Design the lower outer cover of a robotic mower. It hides the chassis, arches over the drive wheels and keeps feet off the blades. Coordinates in mm start on the ground under the axle's middle: x sideways, y rearward, z up.

- Four posts carry it, tops at (±48, -420, 120) and (±132, 67, 196.5); 11 mm of 4.2 mm screw stands above each.
- The upper cover rests on it at (±143, -355, 186), (±96, -125, 216.5), (±95, -28, 219) and (±95, 60, 220), held there by 4.2 mm screws from below.
- The bumper is screwed on from below at (±78, -446, 90) and (±177, -405, 87), and covers the nose.
- Magnets, 10 x 3, have their undersides at (±96, -95, 188).
- Wheels: 216 across, x from 166 to 217.
- Blade tips: radius 100 about (-65, -208).

Collisions slide it back 12 mm, with up to 129 N. The machine may be 500 wide and 280 high. Sun and rain; 20,000 a year.

A cover this large in full sun suits injection-moulded ASA, which keeps its colour and toughness outdoors. The wall is 4 mm, and 3.2 mm in the rear wings.

I let the mould part along the lower edge and open straight up and down. Every boss, screw hole and magnet pocket therefore stands upright, and the mould needs no slides.

The edge runs 47 mm above the ground along the flanks. On the blade side it swells out to about x = -232, which puts it 67 mm outside the blade tips. A flank like the other side's, at 202, would leave only 37 mm. Over the wheels the edge climbs to nearly 240 mm, clear of their tops at 216.

A deck runs inside the upper seam, under the edge of the upper cover. The nose is notched where the bumper covers it. Webs tie the two outer bumper bosses to the flanks, since these bosses take a hit on a corner.

The model, in build123d:

```python
"""Skirt."""

import math
from functools import cache
from build123d import *

DRAFT = 1
WALL = 3.5
BOSS, PILOT, CLEAR = 9, 3.3, 4.6  # for 4.2 mm thread-forming screws
MAGNET_D, MAGNET_H = 10, 3
SIDES = (1, -1)


def lean(height, degrees=DRAFT):
    return abs(height) * math.tan(math.radians(degrees))


def both(points):
    """Points on the left, each followed by its twin on the right."""
    return [(side * x, *rest) for x, *rest in points for side in SIDES]


def symmetric(half):
    """The corners of a whole outline from those of its +x half, listed toward +y."""
    return half + [(-x, *rest) for x, *rest in half[::-1] if x]


def rect(x0, x1, y0, y1, radius=0):
    return [(x0, y0, radius), (x1, y0, radius), (x1, y1, radius), (x0, y1, radius)]


def centred(x, y, width, length, radius):
    return rect(x - width / 2, x + width / 2, y - length / 2, y + length / 2, radius)


def outline(corners, z=0, grow=0):
    """A closed line through corners (x, y, radius), listed anticlockwise, grown outward."""
    points, stops, edges = [Vector(c[0], c[1], z) for c in corners], [], []
    for k, (corner, p) in enumerate(zip(corners, points)):
        a, b = (p - points[k - 1]).normalized(), (points[(k + 1) % len(points)] - p).normalized()
        turn, out = math.atan2(a.cross(b).Z, a.dot(b)), Vector((a + b).Y, -(a + b).X).normalized()
        p += out * (grow / math.cos(turn / 2))
        radius = max(corner[2] + (grow if turn > 0 else -grow), 0.3) if corner[2:] and corner[2] else 0
        reach, crown = radius * math.tan(abs(turn) / 2), radius / math.cos(turn / 2) - radius
        stops.append((p - a * reach, p - out * math.copysign(crown, turn), p + b * reach))
    for stop, after in zip(stops, stops[1:] + stops[:1]):
        if stop[0] != stop[2]:
            edges.append(Edge.make_three_point_arc(*stop))
        edges.append(Edge.make_line(stop[2], after[0]))
    return Wire(edges)


def lofted(*wires):
    return Solid.make_loft(wires, ruled=True)


def prism(corners, root, tip, grow=0, draft=DRAFT):
    """An outline drawn from the height root to the height tip, narrowing by the draft."""
    return lofted(outline(corners, root, grow), outline(corners, tip, grow - lean(tip - root, draft)))


def slab(corners, z0, z1, grow=0):
    return Solid.extrude(Face(outline(corners, z0, grow)), (0, 0, z1 - z0))


def turned(profile, x=0, y=0):
    """A profile (radius, z) revolved about the upright at x, y."""
    return Solid.revolve(Face(Wire.make_polygon([(x + r, y, z) for r, z in profile])), 360, Axis((x, y, 0), (0, 0, 1)))


def rod(x, y, z0, z1, d):
    return Solid.make_cylinder(d / 2, abs(z1 - z0), Plane((x, y, min(z0, z1))))


def boss(x, y, root, tip, d=BOSS, draft=DRAFT):
    """A drafted round, d across at its tip."""
    return turned([(0, root), (d / 2 + lean(tip - root, draft), root), (d / 2, tip), (0, tip)], x, y)


def pilot(x, y, mouth, floor):
    """A deep hole for a thread-forming screw: it narrows from its mouth."""
    return boss(x, y, mouth, floor, PILOT + 0.1 - 2 * lean(floor - mouth, 0.6), 0.6)


def cut(*shapes):
    add(list(shapes), mode=Mode.SUBTRACT)


LEDGE = 5
SKIRT_Z = 47
SKIRT_WALL, FIN_WALL = 4, 3.2
SKIRT_FRONT = [
    ((0, -475, 47), (0, -468, 84), (0, -461, 114), (0, -440, 137)),
    ((66, -473, 47), (63, -466, 84), (62, -459, 114), (55, -440, 137)),
    ((129, -464, 47), (127, -457, 84), (125, -450, 116), (115, -437, 138)),
    ((171, -451, 47), (168, -444, 84), (163, -434, 118), (144, -429, 140)),
    ((194, -436, 47), (190, -428, 85), (183, -417, 122), (161, -410, 143)),
    ((198, -406, 47), (194, -400, 86), (189, -390, 128), (166, -382, 148)),
    ((200, -348, 47), (197, -345, 89), (193, -336, 136), (171, -330, 155)),
    ((201, -287, 47), (198, -286, 92), (195, -279, 142), (175, -277, 162)),
    ((201, -235, 47), (198, -238, 96), (195, -236, 147), (178, -242, 166)),
    ((202, -194, 47), (197, -201, 99), (193, -201, 151), (174, -221, 170)),
    ((209, -169, 47), (195, -177, 104), (190, -182, 162), (167, -207, 177)),
    ((217, -152, 47), (194, -160, 117), (187, -167, 178), (160, -195, 187)),
    ((207, -132, 80), (193, -148, 140), (182, -153, 194), (150, -182, 199)),
    ((204, -124, 134), (190, -137, 169), (177, -140, 208), (139, -169, 208)),
    ((202, -108, 179), (186, -122, 200), (171, -128, 223), (131, -154, 212)),
    ((202, -83, 212), (184, -99, 225), (166, -114, 238), (126, -137, 215)),
    ((202, -50, 232), (184, -71, 242), (165, -93, 249), (122, -106, 216)),
    ((202, -8, 240), (183, -17, 246), (164, -26, 250), (118, -29, 218)),
    ((199, 28, 238), (180, 31, 245), (161, 35, 250), (116, 34, 218)),
    ((197, 54, 235), (178, 66, 242), (160, 79, 251), (116, 84, 219)),
]
SKIRT_REAR = [
    ((187, 69, 225), (170, 79, 235), (153, 87, 245), (116, 91, 219)),
    ((165, 90, 206), (151, 93, 218), (138, 96, 230), (113, 98, 219)),
    ((140, 104, 190), (132, 105, 203), (124, 106, 216), (107, 104, 218)),
    ((120, 116, 182), (115, 115, 196), (110, 114, 210), (97, 109, 218)),
    ((98, 124, 180), (94, 122, 195), (91, 120, 209), (85, 113, 218)),
    ((51, 132, 180), (50, 131, 195), (49, 130.5, 209), (46, 119, 217)),
    ((0, 134, 180), (0, 133.3, 195), (0, 132.8, 209), (0, 121, 217)),
]
SKIRT_BULGE = {
    6: ((199, -344, 47), (197, -343, 86)), 7: ((205, -292, 47), (199, -288, 76)),
    8: ((226, -248, 47), (201, -242, 76)), 9: ((233, -196, 47), (201, -202, 78)),
    10: ((231, -154, 47), (199, -174, 84)), 11: ((222, -125, 47), (198, -155, 98)),
    12: ((208, -127, 84), (193, -147, 140)),
}
SKIRT_LIP = 7
SKIRT_BLENDS = (0, 0, 24, 3, 0, 0, 0)
DECK_FRONT = [(0, -411), (48, -411), (100, -413), (130, -410), (139, -394), (133, -372), (134, -335), (150, -277), (160, -242), (158, -222),
              (152, -210), (142, -198), (128, -184), (108, -170), (92, -155), (88, -137), (87, -106), (87, -29), (87, 34), (87, 72)]
DECK_REAR = [(87, 80), (86, 86), (84, 91), (79, 95), (71, 98), (40, 102), (0, 104)]
FIN = 2 * len(SKIRT_FRONT) - 2  # in a loop that starts at the right fin, the left fin's station


def looped(front, rear, right=None):
    """The stations of both sides as rings: from the right fin round the nose to the left fin, and round the tail."""
    def other(rows):
        return [[(-x, y, z) for x, y, z in row] for row in rows]
    rows = other((right or front)[:0:-1]) + front + rear + other(rear[-2::-1])
    return [[Vector(p) for p in column] for column in zip(*rows)]


def inward(points, by, drop=0.0):
    """A ring moved toward its middle in plan, and down."""
    ways = [(points[(k + 1) % len(points)] - p).normalized() + (p - points[k - 1]).normalized() for k, p in enumerate(points)]
    return [p + Vector(-w.Y, w.X, 0).normalized() * by - Vector(0, 0, drop) for p, w in zip(points, ways)]


def sunk(net, depth):
    """The rings of a skin, moved into the wall by depth."""
    rings = []
    for i, points in enumerate(net):
        rings.append([])
        for k, p in enumerate(points):
            along = [p - points[k - 1], points[(k + 1) % len(points)] - p]
            if k not in (0, FIN):
                along = [along[0].normalized() + along[1].normalized()]
            across = [net[j + 1][k] - net[j][k] for j in (i - 1, i) if 0 <= j < len(net) - 1]
            shift = Vector()
            for _ in range(8):
                for normal in [a.cross(b).normalized() for a in along for b in across]:
                    shift -= normal * (depth + normal.dot(shift)) * 0.5
            rings[-1].append(p + shift)
    return rings


def ring(points):
    """A closed curve of two cubic B-splines, which meet at the fins; each comes in lengths of four stations."""
    edges = []
    for p in (points[:FIN + 1], points[FIN:] + points[:1]):
        on_curve = [p[0], *((a + b * 4 + c) / 6 for a, b, c in zip(p, p[1:], p[2:])), p[-1]]
        ends = [0, *range(3, len(p) - 1, 4), len(p) - 1]
        for i, j in zip(ends, ends[1:]):
            poles = [on_curve[i], (p[i] * 2 + p[i + 1]) / 3, *p[i + 1:j], (p[j] * 2 + p[j - 1]) / 3, on_curve[j]]
            edges.append(Edge.make_bspline(poles, [i] * 3 + list(range(i, j + 1)) + [j] * 3, 3))
    return edges


def band(*rings):
    """The lofted faces through some rings."""
    return list(Shell.make_loft([Wire(ring(r)) for r in rings], len(rings) == 2).faces())


def skin(net, blends):
    """Faces from ring to ring; where a ring has a blend, its crease is rounded over that length."""
    faces, last = [], net[0]
    for i in range(1, len(net)):
        if not blends[i]:
            faces, last = faces + band(last, net[i]), net[i]
            continue
        start, end = ([p + (q - p) * min(0.42, blends[i] / (q - p).length) for p, q in zip(net[i], net[j])] for j in (i - 1, i + 1))
        arc = [[a * (1 - t) ** 2 + p * 2 * t * (1 - t) + b * t * t for a, p, b in zip(start, net[i], end)] for t in (0.25, 0.5, 0.75)]
        faces, last = faces + band(last, start) + band(start, *arc, end), end
    return faces


def sewn(faces):
    return Solid(Shell(faces)).fix()


def moulded_skin(outer, inner, blends):
    return sewn(skin(outer, blends) + skin(inner, blends) + band(outer[0], inner[0]) + band(outer[-1], inner[-1]))


def room_under(net, blends, depth=WALL / 2):
    """All that lies under a skin, from a depth in its wall: bosses and ribs are trimmed by it."""
    middle = sunk(net, depth)
    floor, roof = [Vector(p.X, p.Y, 40) for p in middle[0]], [Vector(p.X, p.Y, 270) for p in middle[-1]]
    return sewn(skin(middle, blends) + band(floor, middle[0]) + band(middle[-1], roof) + [Face(Wire(ring(r))) for r in (floor, roof)])


@cache
def skirt_net():
    right = [(*SKIRT_BULGE.get(k, row[:2]), *row[2:]) for k, row in enumerate(SKIRT_FRONT)]
    edge, hollow, crease, seam = looped(SKIRT_FRONT, SKIRT_REAR, right)
    rise = [Vector((c - e).X * (0.4 if 0 < k < FIN else 1), (c - e).Y, (c - e).Z).normalized() for k, (e, c) in enumerate(zip(edge, crease))]
    deck, = looped(*([[(x, y, row[3][2])] for (x, y), row in zip(*pair)] for pair in ((DECK_FRONT, SKIRT_FRONT), (DECK_REAR, SKIRT_REAR))))
    return [edge, [e + r * SKIRT_LIP for e, r in zip(edge, rise)], hollow, crease, seam, inward(seam, LEDGE), deck]


@cache
def skirt_skin():
    rings = zip(sunk(skirt_net(), SKIRT_WALL), sunk(skirt_net(), FIN_WALL))
    inner = [[thin if thin.Y > 20 and abs(thin.X) > 105 else thick for thick, thin in zip(*pair)] for pair in rings]
    inner[0] = [Vector(p.X, p.Y, SKIRT_Z) if edge.Z == SKIRT_Z else p for p, edge in zip(inner[0], skirt_net()[0])]
    inner[-1] = inward(skirt_net()[-1], -0.4, SKIRT_WALL)
    return moulded_skin(skirt_net(), inner, SKIRT_BLENDS)


POST_LENGTH = 16
POSTS = both([(48, -420, 104), (132, 67, 180.5)])  # x, y, height of the pad on the chassis
HOOD_SCREWS = both([(143, -355, 186), (96, -125, 216.5), (95, -28, 219), (95, 60, 220)])  # x, y, seat
HOOD_SEAT = 6.5
NOSE_DECK, FLANK_DECK = 135.5, 150  # where bosses stand in the deck
BUMPER_SCREWS = both([(78, -446, 90), (177, -405, 87)])  # x, y, top of the bumper's tab: two in the middle, two at the ends
BUMPER_PILOT = (34, 39.5)  # depth of the screws' holes, in the middle and at the ends
BUMPER_WEB = (18, 2.4, 2)  # it ties an end boss to the flank: length, thickness, how far it stops short of the tab
BUMP_MAGNETS = both([(96, -95)])
BUMP_MAGNET_Z = 188
NOSE_NOTCH = symmetric([(191, 40), (185, 109), (136, 111), (122, 95.5)])  # x, z: where the bumper covers the skirt

under = room_under(skirt_net(), SKIRT_BLENDS)
front, rear = POSTS[:2], POSTS[2:]
reach, thick, short = BUMPER_WEB
with BuildPart() as skirt:
    add(skirt_skin())
    cut(Plane.XZ * slab(NOSE_NOTCH, 416, 500))
    hanging = ([boss(x, y, 140, z, BOSS - 0.6) for x, y, z in BUMPER_SCREWS[:2]] + [boss(x, y, 240, pad + POST_LENGTH, BOSS - 0.6, 0.6) for x, y, pad in rear]
               + [boss(x, y, 225, BUMP_MAGNET_Z, MAGNET_D + 3) for x, y in BUMP_MAGNETS]
               + [boss(x, y, 140, z, BOSS - 1, 0.6) + prism(centred(x + math.copysign(reach / 2, x), y, reach, thick, 0), 140, z + short, 0, 0.6) for x, y, z in BUMPER_SCREWS[2:]])
    add([*(under & hanging[0].fuse(*hanging[1:])).solids(), *(boss(x, y, NOSE_DECK, pad + POST_LENGTH) for x, y, pad in front)])
    add([boss(x, y, FLANK_DECK, seat, 13.5) for x, y, seat in HOOD_SCREWS[:2]] + [boss(x, y, seat - 3.5, end) for x, y, seat in HOOD_SCREWS[2:] for end in (seat, seat - HOOD_SEAT)])
    cut(*(boss(x, y, FLANK_DECK - 5, seat - WALL, 8.8) for x, y, seat in HOOD_SCREWS[:2]), *(rod(x, y, seat - 10, seat + 1, CLEAR) for x, y, seat in HOOD_SCREWS),
        *(pilot(x, y, z, z + BUMPER_PILOT[k > 1]) for k, (x, y, z) in enumerate(BUMPER_SCREWS)), *(pilot(x, y, pad + POST_LENGTH, 134 if y < 0 else 227) for x, y, pad in POSTS),
        *(turned([(0, BUMP_MAGNET_Z), (5.05, BUMP_MAGNET_Z), (5.05, BUMP_MAGNET_Z + MAGNET_H), (4.3, BUMP_MAGNET_Z + MAGNET_H), (4, 212), (0, 212)], x, y)
          for x, y in BUMP_MAGNETS))

result = skirt.part
```
